On top of a robot's forearm a 4 mm steel pin is pressed into an upright hole and ends 3 mm below the surface. The pin holds an end stop's lever and must never work its way out. A small part closes the hole; a second one goes on a matching pad on the elbow.

- The pad is flat, about 50 × 17 mm, with round ends.
- Two M3 threads, 10 mm deep, lie on its long centre line, 34 mm apart.
- The pin hole is on the short centre line, 3 mm off centre.
- It is in plain view and gets wiped down.
- 300 a year.

A flat plate with two screws does the job. I make it 48 × 15 mm with full round ends, so about 1 mm of the pad shows all round and small errors in the casting don't leave an overhang. Toward the pin it reaches 7.5 mm from its centre line. The hole's far edge is at 5 mm, so it is well covered.

The two 3.4 mm holes are 34 mm apart and give M3 screws a little play. At 1.5 mm thick the plate stays flat between them, and an M3 × 8 screw still has 6.5 mm in the thread.

Stainless 304 needs no coating and stands wiping. The outline and holes are one laser cut, and tumbling takes off the burr. The shape is symmetrical, so it can't be fitted the wrong way round.

The model, in CadQuery:

```python
"""Oval plate."""

import cadquery as cq

CLEAR = {2: 2.4, 2.5: 2.9, 3: 3.4, 4: 4.5, 5: 5.5, 6: 6.6, 8: 9, 10: 11}

OVAL_LENGTH, OVAL_WIDTH, OVAL_SCREWS, OVAL_SHEET = 48, 15, [(0, -17), (0, 17)], 1.5

plate = (
    cq.Workplane("XY")
    .slot2D(OVAL_LENGTH, OVAL_WIDTH, 90)
    .extrude(OVAL_SHEET)
    .faces(">Z")
    .workplane(origin=(0, 0, OVAL_SHEET))
    .pushPoints(OVAL_SCREWS)
    .hole(CLEAR[3])
)

result = plate
```
